Three of these cut the grass in a robotic mower, so 60,000 go into new machines each year and owners buy spares. Each swings freely on a 6 mm shoulder, 1 mm long, between a screw head and a flat pad, 73 mm from the axis of a disc that turns at 3,500 rpm. Flung out, the three must cut a swath of at least 180 mm yet stay inside a fixed skirt of 104 mm radius; folded back after hitting a stone, a blade must disappear under the disc, whose radius is 82 mm. It works in wet grass and sand.

It has to be sharp, light and cheap to replace. I stamp it from 0.6 mm stainless 420, which can be hardened and resists wet grass, then harden it and grind the edges.

- **Length:** 35 mm with the hole 8.5 mm from one end. The tips sweep a radius of 99.8 mm, which gives a 200 mm swath and leaves about 4 mm to the skirt. Folded back, the short end reaches 81.9 mm, or 82 with the play in its hole, level with the disc's edge.
- **Width:** 18 mm, ground at 20 degrees along both long sides. Turned over, the blade offers a fresh edge.
- **Hole:** 6.3 mm on the 6 mm shoulder. With 0.6 mm of steel on a 1 mm shoulder, the blade stays free to swing.
- **Strength:** at 2.5 g it pulls with about 0.0025 x 0.0825 x 366² = 28 N. The steel beside the hole is about 6 mm², so it sees under 5 MPa. Wear and stones set its life.

CAD program (FreeCAD, mm):

```python
"""Blade. Ground to an edge along both long sides"""

import math
import FreeCAD as App
import Part
from FreeCAD import Vector

BLADE_L, BLADE_W, BLADE_T, BLADE_EYE, BLADE_HOLE, BLADE_BEVEL = 35, 18, 0.6, 8.5, 6.3, 20


def tan(degrees):
    return math.tan(math.radians(degrees))


blade = Part.makeBox(BLADE_L, BLADE_W, BLADE_T, Vector(-BLADE_EYE, -BLADE_W / 2, 0))
corners = [e for e in blade.Edges if abs(e.BoundBox.ZLength - BLADE_T) < 0.01]
blade = blade.makeFillet(1, corners)
blade = blade.cut(Part.makeCylinder(BLADE_HOLE / 2, BLADE_T))

profile = Part.makePolygon([
    Vector(-BLADE_L, -BLADE_W / 2, 0),
    Vector(-BLADE_L, BLADE_W / 2, 0),
    Vector(-BLADE_L, 0, BLADE_W / 2 * tan(BLADE_BEVEL)),
    Vector(-BLADE_L, -BLADE_W / 2, 0),
])
blade = blade.common(Part.Face(profile).extrude(Vector(2 * BLADE_L, 0, 0)))

result = blade.removeSplitter()
Part.show(result)
```
